For cleaning, the bottom of a drone's liquid tank opens by hand. A round plate closes it, carrying a hose elbow, a level sensor and a drain cock; the plate must not turn, or its hose and lead would twist. This part clamps the plate to the tank's downward neck. From the neck's rim, its external M90 x 3 thread runs up 10 mm, and a 98 mm flange lies 14 mm up. Below the rim come a gasket, 1.7 mm thick when squeezed, and the plate's flange, 86.2 mm across and 4 mm thick. The fittings under the plate reach 35 mm from its centre. The liquid pushes down with about 40 N in a hard landing. Chemicals drip on it; yearly need 120.

A union nut answers the brief: it turns while the plate stands still. It is turned from HDPE, which the chemicals don't attack.

The 76 mm opening clears the fittings by about 3 mm and leaves a ledge some 5 mm wide under the plate's flange. The ledge is 4 mm thick, ample for 40 N.

From mouth to ledge it is 18 mm deep. With 5.7 mm of gasket and flange inside, the mouth stops 1.7 mm short of the neck's flange, so tightening always loads the gasket. The thread takes the first 10 mm; its crests, at about 86.75 mm, just let the 86.2 mm plate through. Beyond it, the bore widens to 91.4 mm for tool run-out.

The nut is 22 mm high and 99 mm across, with sixteen shallow flutes for a wet hand.

CAD program (OpenSCAD, mm):

```openscad
// Sump cap. A union nut: it turns round the outlet plate, which then drops out with the strainer, on its hose and lead. It is drawn upside down: on the tank, its mouth faces up.

$fn = 192;

LEAD_IN = 0.5;
NECK_THREAD = 90;
GASKET_D = 91.2;
RELIEF = 4;
CAP_D = 99;
CAP_DEPTH = 14;
SUMP_CAP_H = 22;
FLUTES = 16;
FLUTE_D = 12;
FLUTE_DEEP = 1.5;
OUTLET_FLANGE = 4;
UNION_BORE = 76;
eps = 0.01;

// Half the section of the cap, from radii and heights.
module cap_profile(height, opening, floor_z) {
    t = NECK_THREAD / 2;
    r = CAP_D / 2;
    polygon([
        [t + LEAD_IN, 0],
        [r, 0],
        [r, height - 3],
        [r - 3, height],
        [opening / 2, height],
        [opening / 2, floor_z],
        [GASKET_D / 2 + 0.1, floor_z],
        [GASKET_D / 2 + 0.1, CAP_DEPTH - RELIEF],
        [t, CAP_DEPTH - RELIEF],
        [t, LEAD_IN]
    ]);
}

// A fluted screw cap, its mouth on z = 0, with a hole in the middle.
module tank_cap(height, opening, floor_z) {
    difference() {
        rotate_extrude() cap_profile(height, opening, floor_z);
        for (i = [0 : FLUTES - 1])
            rotate([0, 0, i * 360 / FLUTES])
                translate([CAP_D / 2 + FLUTE_D / 2 - FLUTE_DEEP, 0, -eps])
                    cylinder(d = FLUTE_D, h = height + 2 * eps);
    }
}

tank_cap(SUMP_CAP_H, UNION_BORE, CAP_DEPTH + OUTLET_FLANGE);
```
